Between a drone's liquid tank and its battery, something must tie the two frame beams together and hold the cables that run past.

Positions in mm: x from the centre plane, y aft from the beams' mid-length, z up from their underside.
- The beams are 60 high, with inner faces at x = ±167.5. Each has pilot holes for 4.2 mm tapping screws at y = 92, z = 10 and 50.
- The tank's rear wall is at y = 98 and bulges 5 when full. The battery's front is at y = 114.
- Two rubber grommets sit at x = ±140, z = 34. Their grooves fit a 30 mm hole in a 2 mm panel.
- No rotor load passes through; it keeps the beams parallel.
- Outdoors and wet. One per drone, 1,000 a year.

Only 11 mm is free between the bulged tank and the battery, so a flat sheet across the gap is the natural form. It stands at y = 108 to 110, clear of both. The grommets fix its thickness at 2 mm.

The ends are bent forward into 30 mm legs that lie flat on the beams. Each leg takes two screws, 40 mm apart in height, so it resists the beams' tilting as well as their spreading. The inside bend radius is 2 mm, which 5052-H32 takes without cracking.

Three 60 × 30 mm slots between the grommets remove about 26 g and leave 16 mm strips between them. Laser cutting and two bends need no tooling of their own at 1,000 a year. The sheet is anodised against the wet.

CAD program (build123d, mm):

```python
"""Divider. The beams' underside lies at z = 586 here; x and y are as in the brief."""

from build123d import *

TRAY_TOP = 650
TRAY_WALL = 4
BEAM_X = 180
BEAM_W = 25
BEAM_H = 60
BEAM_TOP = TRAY_TOP - TRAY_WALL
BEAM_LOW = BEAM_TOP - BEAM_H
BEAM_IN = BEAM_X - BEAM_W / 2
DIVIDER_Y, DIVIDER_LEG, SHEET = 110, 30, 2
DIVIDER_SCREWS, DIVIDER_HOLE = [(92, 596), (92, 636)], (140, 620)


def rod(start, end, diameter):
    way = Vector(end) - Vector(start)
    return Solid.make_cylinder(diameter / 2, way.length, Plane(start, z_dir=way))


def divider_openings():
    with BuildSketch() as openings:
        with Locations(DIVIDER_HOLE, (-DIVIDER_HOLE[0], DIVIDER_HOLE[1])):
            Circle(15)
        with Locations((0, BEAM_LOW + BEAM_H / 2)), GridLocations(76, 0, 3, 1):
            SlotOverall(60, 30)
    return openings.sketch


with BuildPart() as divider:
    with BuildSketch(Plane.XY.offset(BEAM_LOW)):
        with Locations((0, DIVIDER_Y - DIVIDER_LEG)):
            RectangleRounded(2 * BEAM_IN, 2 * DIVIDER_LEG, 2 * SHEET)
            RectangleRounded(2 * (BEAM_IN - SHEET), 2 * (DIVIDER_LEG - SHEET), SHEET, mode=Mode.SUBTRACT)
            Rectangle(400, 100, align=(Align.CENTER, Align.MAX), mode=Mode.SUBTRACT)
    extrude(amount=BEAM_H)
    with BuildSketch(Plane.XZ.offset(-DIVIDER_Y)):
        add(divider_openings())
    extrude(amount=SHEET, mode=Mode.SUBTRACT)
    add([rod((-200, y, z), (200, y, z), 4.8) for y, z in DIVIDER_SCREWS], mode=Mode.SUBTRACT)

result = divider.part
```
